Two small backup antennas ride just outside the rim of a 3 m spacecraft dish, one looking forward and one back, and a single support must hold both. Distances run from the dish's axis along one radial line: the rim is a flat 0.8 mm flange from 1,470 to 1,500 mm with two 4.5 mm holes at 1,488 mm, 25 and 75 mm to one side, and a 3 mm upright web, to be bonded on, runs behind the support along that line out to 1,650 mm. Each antenna weighs 0.6 kg, has a 116 mm mouth that must clear the rim, and a 64 mm base with three M4 threads on a 44 mm circle; the forward one's coax comes from behind, launch gives 20 g, and one support is needed.

A flat plate can carry an antenna on each face, so one laser-cut piece of 6 mm 6061-T6 serves both. The antennas look opposite ways, which lets them stand 110 mm apart although their mouths are 116 mm wide.

Their centres are 1,585 mm out. The mouth's inner edge is then at 1,527 mm, 27 mm clear of the rim.

The plate tucks 24 mm under the rim, with its inner edge cut to a 1,476 mm arc. The flange is too thin for threads, so the plate has them: two M4 holes that take screws through the flange.

At 20 g each antenna pulls with 0.6 × 9.81 × 20 = 118 N, 85 mm beyond the rim, and the plate's own 0.65 kg with 128 N, 67 mm beyond it. Those 2 × 118 × 85 + 128 × 67 = 28,600 N mm would bend the 0.8 mm flange to 28,600 / (220 × 0.8² / 6) = 1,220 MPa, so the bonded web takes them and the flange mainly locates the plate.

A 10 mm hole at 1,515 mm brings the forward antenna's coax through.

CAD program (FreeCAD, mm):

```python
"""Horn bracket."""

import math
import FreeCAD as App
import Part
from FreeCAD import Vector

CLEAR = {3: 3.4, 4: 4.5, 5: 5.5, 6: 6.6, 8: 9}  # clearance holes by thread


def polar(r, angle):
    return r * math.cos(math.radians(angle)), r * math.sin(math.radians(angle))


def ring(r, count, start=0):
    return [polar(r, start + k * 360 / count) for k in range(count)]


DISH_R = 1500
DISH_RIM = 30
LGA_R = 1585
LGA_APART = 55
LGA_T = 6
LGA_HOLES, LGA_FIX = ring(22, 3), [(DISH_R - 12, 25), (DISH_R - 12, 75)]
LGA_WAY = 1515


def holes(part, points, d, z, depth):
    """The part with holes of diameter d, from height z upward (downward for a negative depth)."""
    return part.cut([Part.makeCylinder(d / 2, abs(depth), Vector(x, y, min(z, z + depth))) for x, y in points])


def make_horn_bracket():
    bracket = Part.makeBox(190, 4 * LGA_APART, LGA_T, Vector(LGA_R - 20 - 190 / 2, -2 * LGA_APART, -LGA_T))
    corners = [e for e in bracket.Edges if abs(e.Length - LGA_T) < 1e-6]
    bracket = bracket.makeFillet(30, corners)
    # half a turn keeps the cylinder's seam away from the bracket
    dish = Part.makeCylinder(DISH_R - DISH_RIM + 6, 3 * LGA_T, Vector(0, 0, -2 * LGA_T))
    dish.rotate(Vector(0, 0, 0), Vector(0, 0, 1), 180)
    bracket = bracket.cut(dish)
    bracket = holes(bracket, LGA_FIX, 4, 0, -LGA_T)
    bracket = holes(bracket, [(LGA_R + x, y + side * LGA_APART) for x, y in LGA_HOLES for side in (1, -1)], CLEAR[4], 0, -LGA_T)
    bracket = holes(bracket, [(LGA_WAY, LGA_APART)], 10, 0, -LGA_T)
    return bracket


result = make_horn_bracket()
Part.show(result)
```
